Datum: the plug's rear face (x = 0) and middle height (z = 0).
- When a solder joint melts at 138 °C, this part shoots forward 10 mm, covers the bared electrode and gives two signals.
- Electrode pad: 8 × 13 mm, centred on x 31.5, z 0. Above it is a metal leaf, 14 mm wide, whose 45° slope holds the part back at x 26.7 until then. The freed leaf springs to 1.3 mm above the pad and can be wedged higher.
- Two springs, 3.6 mm outside, stand on a wall at x 2, at z ±16.3, with their axes 3.6 mm above the pad. They give 2.8 N each at 14.5 mm length, with a rate of 0.16 N/mm.
- Track: 34.4 mm wide, between sides that end 1.4 mm above the pad. A stop at x 36.7 spans z ±7.
- Signal 1: a slotted lever, 2.2 mm slot, to be driven from x 38.5 at z -9.5.
- Signal 2: a plunger behind the plug, held at x -5.5, z 16.3, until the trip. A notch in the springs' wall, 2.4 mm wide, leads to it.
- Two jig pins, which fit 1.6 mm holes in the track's floor at x 22, z ±10, hold the part during soldering.
- 40,000 a year.

One moulding does all three jobs, so nothing can get out of step. Glass-filled, flame-retardant PBT keeps its shape beside a joint at 138 °C.

The core is a plate, 1.2 mm thick, up to 34 mm wide and reaching from x 13.5 to 26.7. After 10 mm it lies at 23.5 to 36.7 and covers the whole pad. Its nose has a small 45° chamfer that sits flat on the leaf's slope and wedges the freed leaf up the last 0.3 mm.

Two 2.2 mm rods run back through the springs and keep them straight. The upper one goes on to x -5.5 and holds the plunger. The springs still push with 2.8 - 10 × 0.16 = 1.2 N each at the end, which keeps the part in the gap.

An arm passes beside the leaf, beyond z -7.5, and carries a 2 mm pin for the lever. Two holes take the jig's pins. The mould parts on top of the plate and steps out to the rods' axes, so it needs no slides.

The model, in FreeCAD:

```python
"""Slider. x and z are the brief's; y = 0 is the middle of the plug's width, and above the pad means toward -y."""

import math

import FreeCAD as App
import Part
from FreeCAD import Vector

RIB = 1.2
DRAFT = 0.5
FLOOR = (57.4, 59.5)                                  # wall behind the plug; this and PLUNGER_X are measured along the base, where the plug's rear face is at 59.5
PLUNGER_STROKE = 3.4
PLUNGER_X = FLOOR[0] - PLUNGER_STROKE
PARTITION = 1
FRAME_Y = 7
REAR_X = 2
PAD_H = 0.7
SOLDER_T = 0.3
LEAF_W = 14
LEAF_HEEL = 27.6
SLIDER_X, SLIDER_Y, SLIDER_Z, TRIP_STROKE = (13.5, 26.7), (-1.8, -0.6), 17, 10
COCKING, COCKING_D = [(22, -10), (22, 10)], 1.6       # the jig's pins hold the slider here until the joint is soldered
SPRING_SEAT, ROD_Y, ROD_Z, ROD_D = 16.5, -3.8, 16.3, 2.2
PIVOT = (43.5, 13.5)
LEVER_L = 23
DRIVE_D = 2
DRIVE = (PIVOT[0] - TRIP_STROKE / 2, PIVOT[1] - LEVER_L)
PAD_Y = PARTITION / 2 - PAD_H
FOOT_Y = PAD_Y - SOLDER_T
TRIP_SPRING = (0.35, 3.6, 24, 32, SPRING_SEAT - REAR_X)

(rear, nose), (top, under) = SLIDER_X, SLIDER_Y
knee = LEAF_HEEL + top - FOOT_Y                           # where the leaf's slope meets the plate
rail = ROD_Z - TRIP_SPRING[1] / 2 - 0.4


def plate(x0, x1, z0, z1):
    """Box as thick as the slider's plate."""
    return Part.makeBox(x1 - x0, under - top, z1 - z0, Vector(x0, top, z0))


def seat_profile(s, y, inset):
    """Outline of a spring seat and its rail at height y, on the side s of the slider."""
    x0, x1, x2 = SPRING_SEAT + inset, SPRING_SEAT + RIB - inset, nose - inset
    z0, z1, z2 = rail - RIB + inset, rail - inset, ROD_Z + TRIP_SPRING[1] / 2 - inset
    points = [(x0, z0), (x2, z0), (x2, z1), (x1, z1), (x1, z2), (x0, z2), (x0, z0)]
    return Part.makePolygon([Vector(x, y, s * z) for x, z in points])


slider = plate(rear, SPRING_SEAT, -rail, rail).multiFuse([
    plate(SPRING_SEAT, nose, -SLIDER_Z, SLIDER_Z),
    plate(nose, DRIVE[0] + 2.5, -SLIDER_Z, DRIVE[1] + 2),
]).removeSplitter()
for x, z in COCKING:
    slider = slider.cut(Part.makeCylinder(COCKING_D / 2, under - top + 2, Vector(x, top - 1, z), Vector(0, 1, 0)))

half = LEAF_W / 2 + 0.2
slope = Part.Face(Part.makePolygon([
    Vector(knee, top, -half),
    Vector(nose, top, -half),
    Vector(nose, top + nose - knee, -half),
    Vector(knee, top, -half),
]))
slider = slider.cut(slope.extrude(Vector(0, 0, 2 * half)))

# spring seats, rails, and the pin that turns the indicator
height = FRAME_Y + top
inset = height * math.tan(math.radians(DRAFT))
parts = [Part.makeLoft([seat_profile(s, top, 0), seat_profile(s, top - height, inset)], True, True) for s in (-1, 1)]
parts.append(Part.makeCone(DRIVE_D / 2, DRIVE_D / 2 - inset, height, Vector(DRIVE[0], top, DRIVE[1]), Vector(0, -1, 0)))

for s, tip in [(1, PLUNGER_X - FLOOR[1]), (-1, REAR_X + 0.5)]:   # spring rods; the upper one works the plunger
    start = SPRING_SEAT + RIB / 2
    rod = Part.makeCylinder(ROD_D / 2, start - tip, Vector(start, ROD_Y, s * ROD_Z), Vector(-1, 0, 0))
    parts.append(rod.makeChamfer(0.4, [e for e in rod.Edges if abs(e.CenterOfMass.x - tip) < 0.01]))

result = slider.multiFuse(parts).removeSplitter()
Part.show(result)
```
